A drone's rotor arm folds down on a hinge. This part must hold it open, and must latch by itself as the arm is raised.

Datum: hinge axis at mid-width; x outward, y along the axis, z up; mm.

1. It slides up and down in slots through the fork's two ears. The slots are 8.1 wide, centred at x = 3, from z = 23 to 35. The ears are 31.2 apart inside and 41 over their outer faces.
2. The arm has two teeth, from y = 7 to 15 on each side. With the arm open, their front faces stand at x = -1.1 and their flat tips at z = 26, back to x = -4.5. They arrive on an arc round the hinge, from the outside.
3. A hand on the arm's end makes the teeth push outward with 2.6 kN together.
4. A knob with an M4 stud, 6.5 long, screws into each end. Springs on the knobs pull down with 3 N each.
5. Wet, with grit. 800 a year.

This is a small sliding bar with a high contact load in a dirty, wet place. It is milled from 420 stainless steel and hardened to 48 HRC, so the teeth don't wear its edge.

The section is 8 x 8 mm, which leaves 0.1 mm of play in the slots. Each tooth's 1.3 kN acts 7 mm inside the middle of its ear, which bends the bar to about 135 MPa (1.3 kN x 7 mm / 67 mm³).

A 30° ramp is cut under the outer side. At the bar's outer face the rising teeth are at z = 25.4 and the ramp's edge is at 25.9, so they slip under and lift the bar. The inner 3 mm of the underside stays flat, and the full inner face drops in front of the teeth. The ramp stops short of the ears, so the ends stay square in their slots.

The bar is 41.4 mm long, which keeps the knobs 0.2 mm off the fork. The M4 threads are 8 mm deep and run under the ramp, where the wall is just under 1 mm. That is its weak spot.

CAD program (CadQuery, mm):

```python
"""Lock pin. A square bar across the fork. The rising arm's teeth lift it by the ramp, and it drops in front of them.
The origin is the bar's centre; latched, it stands at x = 3, z = 27 from the hinge axis."""

import math
import cadquery as cq

FORK_W = 41
FORK_SLOT = 31.2
LOCK_BAR = 8
LOCK_RAMP = 30
LOCK_TOE = 3
LOCK_L = FORK_W + 0.4
LOCK_THREAD = 8
PITCH = {3: 0.5, 4: 0.7, 5: 0.8, 6: 1}


def tan(a):
    return math.tan(math.radians(a))


def tapped(h, m, depth):
    """A blind thread; its drilled hole runs three pitches on."""
    end = cq.Workplane("XZ", origin=(0, h * LOCK_L / 2, 0))
    thread = end.circle(m / 2).extrude(h * depth)
    drilled = end.circle((m - PITCH[m]) / 2).extrude(h * (depth + 3 * PITCH[m]), combine=False)
    return thread.union(drilled)


HANDS = [1, -1]  # the bar's two ends, +y and -y

half, toe = LOCK_BAR / 2, LOCK_TOE - LOCK_BAR / 2
ramp = (
    cq.Workplane("XZ")
    .polyline([(toe, -half), (half, -half), (half, (half - toe) * tan(LOCK_RAMP) - half)])
    .close()
    .extrude(FORK_SLOT / 2 - 0.2, both=True)
)
pin = cq.Workplane("XY").box(LOCK_BAR, LOCK_L, LOCK_BAR).cut(ramp)
for h in HANDS:
    pin = pin.cut(tapped(h, 4, LOCK_THREAD))

result = pin
```
